When a stack of polypropylene baskets is lifted, the one below tends to come along. A steel blade slides in between two rims and holds the lower rim down. I need the facing for its underside, so that steel never touches the basket.

All distances are from the blade's tip. The blade is 36 mm wide there and 3 thick, with a flat underside and a nose of 1 mm. It has two M3 threads, 9 either side of the centreline, at 23. It reaches 16 over the rim. Nuts stand under the blade from 31 on.

The gap between rims is 8, and the blade's top runs 1 below the upper rim. The tip must find its way in when the height is a little off.

Force: 60 N, 80 at peak, once for every basket. UV-C light is present. 200 pieces a year.

Under the blade there are 8 - 1 - 3 = 4 mm. A 2 mm pad uses half and leaves 2 mm for height errors on the way in.

Acetal slides well on polypropylene and mills cleanly from sheet. Ultraviolet will age it in time, so it is a plain part held by two screws and can be replaced.

The pad is as wide as the blade, 36 mm, and 29 mm long, which ends it 2 mm before the nuts. Its front edge is bevelled at 30 degrees to a 0.5 mm nose, so blade and pad together enter at only 1.5 mm. The corners have a 3 mm radius.

Screw heads stand out below the pad, but at 23 mm from the tip they stay outside the rim, which ends at 16. At 80 N the flat part presses on the rim with 80 / (36 x 13.4) = 0.17 MPa, too little to mark it.

CAD program (CadQuery, mm):

```python
"""Pad, drawn upside down: z = 0 lies on the blade's underside, and z points down. The blade's tip is at y = 36."""

import math
import cadquery as cq

BOTH = (-1, 1)
CLEAR = {2.5: 2.9, 3: 3.4, 4: 4.5, 5: 5.5, 6: 6.6, 8: 9, 10: 11}  # clearance holes
FINGER_TIP = 61
PAD_NOSE_T, PAD_NOSE_ANGLE = 0.5, 30
BRIDGE_Y = 25
BLADE_W, PAD_T, PAD_SCREWS = 36, 2, (9, 13)


def wedge(body, tip, z, angle, width):
    """Bevels the upper side of the end at y = tip, from the height z."""
    run = 20
    rise = run * math.tan(math.radians(angle))
    waste = (
        cq.Workplane("YZ")
        .polyline([(tip, z), (tip, z + rise), (tip - run, z + rise)])
        .close()
        .extrude(width / 2, both=True)
    )
    return body.cut(waste)


def circles(d, centres):
    return cq.Workplane("XY").pushPoints(centres).circle(d / 2)


BLADE_REACH = FINGER_TIP - BRIDGE_Y

back = PAD_SCREWS[1] - 6
pad = (
    cq.Workplane("XY")
    .center(0, (back + BLADE_REACH) / 2)
    .rect(BLADE_W, BLADE_REACH - back)
    .extrude(PAD_T)
    .edges("|Z")
    .fillet(3)
)
pad = pad.cut(circles(CLEAR[3], [(s * PAD_SCREWS[0], PAD_SCREWS[1]) for s in BOTH]).extrude(PAD_T))
pad = wedge(pad, BLADE_REACH, PAD_NOSE_T, PAD_NOSE_ANGLE, BLADE_W)

result = pad
```
